- Hangs below the deck of a three-legged seabed frame and holds the inner ends of two level braces.
- Datum: the deck's underside, on the frame's centre line.
- Deck: 5 mm plate with slots for 12 mm tabs at x = ±108.
- Brace lugs: two 4 mm plates, lying level with their mid-plane 179 mm below the datum. They enter from the sides and reach in to x = ±15; their bolts are at x = ±51.
- Each brace leaves outward, 22° forward of this part's plane, and pulls or pushes with up to 160 N.
- A leg's 17 mm deep finger lies under the deck on the centre line, square to this part, and must stay free.
- Sea water. Make 12 a year.

The braces pull mainly sideways, so a flat plate standing in that plane does most of the work. I cut it from 4 mm 316 and weld it to the deck through two tabs, which end flush with the deck's top.

Two diagonal strips, about 24 mm wide, run from the lugs up to the deck, with an open triangle between them. A crossbar joins their tops. It stops 18 mm under the deck, which leaves 1 mm below the leg's finger. The lugs slide into 4.5 mm slots open to the side edges, so they locate themselves for welding.

The weak direction is across the plate. There one brace gives 160 × sin 22° = 60 N, at 179 mm below the deck, and when both pull or both push, that makes 120 N. If the two tabs, 12 × 4 mm each, shared that evenly, they would see 21,500 / 64 = 336 MPa, and 316 yields at about 205 MPa. So the tabs alone are too weak. The top edge at each tab is therefore 35 mm long, and is fillet-welded to the deck's underside along both faces. The two edges see 21,500 / 187 = 115 MPa. With one brace loaded, the nearer edge takes more, but even all of it would be 10,700 / 93 = 115 MPa. This remains the part's weak spot, to be tested under load.

The model, in CadQuery:

```python
"""Gusset. Lies flat: y is the height above the seabed, and the deck's underside is y = 413."""

import cadquery as cq

PLATE = 4  # this part and the brace lugs
THICK_PLATE = 5  # deck
SHEET_PLAY = 0.3  # a plate may come so much thicker
SLOT_PLAY = SHEET_PLAY + 0.2  # a cut slot, across the plate that stands in it
DECK_Z = 418  # top face
UNDER_DECK = DECK_Z - THICK_PLATE
LUG_Z = 232
CLEAT_TAB = 12
GUSSET_TOP_W = 236
GUSSET_FOOT_W = 72
GUSSET_EAR, GUSSET_BAR_Z, GUSSET_Z = 35, (373, 395), 226  # the ear's top edge is fillet-welded to the deck's underside, along both faces
GUSSET_TAB_X = 108
GUSSET_LUG_X = 15


def both_sides(*points):
    """The points, and their mirror images about the y axis."""
    return [(side * x, y) for x, y in points for side in (1, -1)]


def outline(*corners):
    """A plate, its outline a polygon through (x, y) or (x, y, corner radius)."""
    plate = cq.Workplane("XY").polyline([c[:2] for c in corners]).close().extrude(PLATE)
    for x, y, radius in (c for c in corners if len(c) > 2):
        corner = cq.selectors.NearestToPointSelector((x, y, PLATE / 2))
        plate = plate.edges("|Z").edges(corner).fillet(radius)
    return plate


def symmetric(*half):
    """A plate from the right half of its outline."""
    return outline(*half, *[(-c[0], *c[1:]) for c in reversed(half) if c[0]])


top, foot, (bar_low, bar_top) = GUSSET_TOP_W / 2, GUSSET_FOOT_W / 2, GUSSET_BAR_Z

body = symmetric(
    (foot, GUSSET_Z, 1),
    (foot, 258, 20),
    (top, 382, 30),
    (top, UNDER_DECK, 1),
    (top - GUSSET_EAR, UNDER_DECK),
    (top - 2 * GUSSET_EAR, bar_top, 15),
)
tabs = (
    cq.Workplane("XY")
    .pushPoints(both_sides((GUSSET_TAB_X, UNDER_DECK)))
    .rect(CLEAT_TAB, 2 * THICK_PLATE)
    .extrude(PLATE)
)
window = symmetric((8, 259, 8), (84, bar_low, 11))
lug_slots = (
    cq.Workplane("XY")
    .pushPoints(both_sides((foot, LUG_Z + PLATE / 2)))
    .rect(2 * (foot - GUSSET_LUG_X), PLATE + SLOT_PLAY)
    .extrude(PLATE)
)

result = body.union(tabs).cut(window).cut(lug_slots)
```
